- Swinging arm that lifts a wheel under a long steel bar, and drops it before a carriage passes over.
- Datum: the pivot axis, with x along the arm toward the wheel.
- Pivot shaft: 40 mm in diameter, crosses the arm at x = 0 and turns with it.
- Lever: a plate 20 mm thick in the arm's middle plane, from x -45 to 66. It reaches 215 mm down to an air cylinder of 4,712 N.
- Wheel fork: its back plate, 284 wide and 100 high, begins at x 535. The wheel's axle lies at x 700.
- Worst load: the cylinder's full force, 4,712 x 208 / 677 = 1,450 N at the wheel.
- Room: the arm swings through a deck slot 130 mm wide.
- Two shifts a day in a dusty shop.
- Three in each machine, 360 a year.

Bending governs this arm, and square tube is a ready-made section for it. I saw 80 x 80 x 5 mm S235 tube to 580 mm, which leaves 25 mm on each side in the deck slot. Its flat end meets the fork's back plate squarely.

The lever brings in 4,712 N x 0.215 m = 1,013 N m. Welded to the lower wall alone, it would bend that 5 mm wall. So a slot 20.4 mm wide, open at the tail, runs through both the lower and the upper wall. The lever slides in and passes its moment to both.

A 40 mm bore through the side walls takes the shaft, which is welded in too.

The weakest section is the bored and slotted one at the pivot. Even without help from lever and shaft it sees 1,450 N x 700 mm / 24,300 mm³ = 42 MPa, far below the 235 MPa yield.

CAD program (build123d, mm):

```python
"""Support arm."""

import itertools
from build123d import *

ARM_L = 700
ARM_SQ = 80
ARM_WALL = 5
ARM_TAIL = 45
FORK_BACK = 150
FORK_T = 15
PIVOT_BODY = (40, 284)
LEVER_T = 20
LEVER_FRONT, LEVER_SLOT = 66, LEVER_T + 0.4  # it passes through both walls of the arm, from the tail to so far past the pivot
X, Y, Z = Vector(1, 0, 0), Vector(0, 1, 0), Vector(0, 0, 1)
CUT = Mode.SUBTRACT
HERE = [Location()]


def both(size):
    """The two ends of a size that lies about zero."""
    return (-size / 2, size / 2)


def spots(way, *axes):
    """Places on a grid of x, y and z values, each with its own z along the way."""
    values = [v if isinstance(v, (list, tuple)) else [v] for v in axes]
    return [Location(Plane(p, x_dir=Y if abs(way.X) else X, z_dir=way)) for p in itertools.product(*values)]


def raised(places, height):
    return [place * Pos(0, 0, height) for place in places]


def rod(d, start, end, places=HERE, mode=Mode.ADD):
    with Locations(*raised(places, (start + end) / 2)):
        Cylinder(d / 2, abs(end - start), mode=mode)


def bore(d, start, end, places=HERE):
    rod(d, start, end, places, CUT)


def slot(a, b, width):
    with BuildSketch() as sketch:
        SlotCenterPoint((Vector(a) + Vector(b)) / 2, b, width)
    return sketch.sketch


def hollow(width, height, wall):
    """Section of rectangular tube, EN 10219."""
    with BuildSketch() as sketch:
        RectangleRounded(width, height, 2 * wall)
        RectangleRounded(width - 2 * wall, height - 2 * wall, wall, mode=CUT)
    return sketch.sketch


def along_x(section, start, end, mode=Mode.ADD):
    """A section in y and z, drawn along x."""
    extrude(Plane.YZ.offset(start) * section, end - start, dir=X, mode=mode)


def along_z(section, start, end, mode=Mode.ADD):
    extrude(Plane.XY.offset(start) * section, end - start, dir=Z, mode=mode)


with BuildPart() as arm:
    along_x(hollow(ARM_SQ, ARM_SQ, ARM_WALL), -ARM_TAIL, ARM_L - FORK_BACK - FORK_T)
    bore(PIVOT_BODY[0], *both(ARM_SQ), spots(Y, 0, 0, 0))
    along_z(slot((-ARM_TAIL, 0), (LEVER_FRONT, 0), LEVER_SLOT), *both(ARM_SQ), CUT)

result = arm.part
```
